- Stiffens the place where two round tubes of a wheelbarrow frame cross at right angles and would otherwise touch at one point.
- Datum: centre of the lower tube, 26.9 mm in diameter, which runs crosswise.
- The upper tube, 31.75 mm in diameter, runs lengthwise with its centre 28.9 mm higher at the inner plate, the one nearer the barrow's middle.
- The lower tube starts to bend down beneath the upper one. At the outer plate it slopes 17° and the upper tube's centre is 32.8 mm higher; that plate is set 0.6 mm up from the datum to ride on the slope.
- One piece goes on each side of the upper tube, upright against its flank. It is put on from above once both tubes are in the jig.
- Load at each crossing: 124 N·m about the upper tube's axis, shared by the pair.
- Outdoors, in muck, with the frame's own coating.
- Quantity: four a barrow, 16,000 a year.

The pair works as a couple. Plates of 2.66 mm on the flanks of a 31.75 mm tube are 34.4 mm apart between centres, so 124 N·m puts 3.6 kN into each. In S355 that is 31 MPa over the full 44 mm width, and 79 MPa if the two narrow lands beside the notch carried it all.

The notch fits round the lower tube with 0.1 mm of play on the inner plate, tight enough to weld. On the outer plate the tube's slope opens the gap to about 0.6 mm at the outer face, which a MIG seam still bridges. The plate starts 2 mm above that tube's centre, so the notch never closes in below the widest point and the piece drops on from above.

On the inner plate the top edge stands 31 mm above the datum, just past the upper tube's mid-height, where the flat plate touches the flank. On the outer plate it ends about 1 mm short of mid-height, with a gap to the flank of under 0.1 mm. A seam can run along the edge of both. Laser cutting gives the notch and the 3 mm corners in one pass; tumbling takes off the burr.

The model, in CadQuery:

```python
"""Gusset."""

import cadquery as cq

LEG_D = 26.9
GUSSET_L, GUSSET_H, GUSSET_R, GUSSET_LIFT, GUSSET_PLAY = 44, 29, 3, 2, 0.1  # one each side of the upper tube, astride the lower
SHEET = 2.66


def gusset_outline():
    """The gusset about the middle of the tube that it straddles."""
    return (
        cq.Sketch()
        .push([(0, GUSSET_LIFT + GUSSET_H / 2)])
        .rect(GUSSET_L, GUSSET_H)
        .reset()
        .vertices()
        .fillet(GUSSET_R)
        .reset()
        .circle(LEG_D / 2 + GUSSET_PLAY, mode="s")
    )


gusset = cq.Workplane("XY").placeSketch(gusset_outline()).extrude(SHEET / 2, both=True)

result = gusset
```
